One shaft has to swing six bars of suction cups together. Positions are along the shaft, from the loader's middle.

Arms stand at -2,850, -1,850, -950, 300, 1,350 and 2,325. Each holds a 50 mm bearing, with a 12 mm link on both sides, centred 74 from the arm. A 30 mm thick lever at 157 drives the shaft with up to 3 kN m in mid stroke, 2 kN m in normal work. A crank moves the lever, and at the same motor torque it gives more toward both ends of the stroke, up to 9.4 kN m at one of them. The lever's arm stands 244.5 degrees on from the links' arms. Links and lever have 50 mm bores and are cross-pinned square to their arms, with 6 and 16 mm pins. The shaft goes in from one end, through everything. The links are 210 long, and the cups give 20 mm on springs. 80 a year.

Going in from one end through six bearings and thirteen bores rules out any step or collar. So this is plain bright bar, 50 mm, sawn to 5,355 long; it ends 10 mm beyond the outermost links.

Twelve 6 mm cross holes take the links' pins. One 16 mm hole at 157 takes the lever's, turned to the lever's angle so that both sets of arms come out right without adjustment.

Normally the torque splits to both sides of the lever. If the bars on one side jam in mid stroke, all 3 kN m twists the full section with 122 MPa, and the edge of the large hole sees roughly double. At this thickness S355 yields in shear at about 193 MPa, so the bar is 42CrMo4.

A jam at the end of the stroke is too much for it. There 9.4 kN m would ask 383 MPa of the full section, and even quenched and tempered 42CrMo4 yields in shear at about 375. So before the loader runs, its controls must lower the motor's torque limit toward both ends, to 30% of its peak at the worse one, so that the lever never gives more than 3 kN m.

Twist decides whether the cups stay together. With 2 kN m shared by six arms, the farthest arm lags 2.4 degrees, or 9 mm at the end of its links. The cups' 20 mm of spring covers that.

The part in build123d (millimetres):

```python
"""Lift shaft. Bright bar, h9: it slides through bearings and links, and each arm has 3 of room on each side, between its two links."""

from build123d import *

ARMS_X = (-2850, -1850, -950, 300, 1350, 2325)
LINK_T = 12
LINK_X = 68
LINK_POSE = 56
LIFT_SHAFT_X, LIFT_SHAFT_D = (-2940, 2415), 50
LEVER_PIN_D = 16
LEVER_POSE = 300.5
LEVER_X = 142
LEVER_T = 30
X = Vector(1, 0, 0)
Z = Vector(0, 0, 1)
CUT, STANDING = Mode.SUBTRACT, (Align.CENTER, Align.CENTER, Align.MIN)


def at(origin, z=Z, x=None):
    return Location(Plane(origin, x_dir=x, z_dir=z))


def rods(d, starts, along, length, mode=Mode.ADD):
    with Locations(*[at(start, along) for start in starts]):
        Cylinder(d / 2, length, align=STANDING, mode=mode)


def holes(d, mouths, along, depth):
    rods(d, mouths, along, depth, CUT)


with BuildPart() as piece:
    rods(LIFT_SHAFT_D, [(LIFT_SHAFT_X[0], 0, 0)], X, LIFT_SHAFT_X[1] - LIFT_SHAFT_X[0])
    holes(6, [(x + s * (LINK_X + LINK_T / 2), 0, 25) for x in ARMS_X for s in (-1, 1)], -Z, LIFT_SHAFT_D)
    across = Z.rotate(Axis.X, LEVER_POSE - LINK_POSE)
    holes(LEVER_PIN_D, [X * (LEVER_X + LEVER_T / 2) + across * 25], -across, LIFT_SHAFT_D)

result = piece.part
```
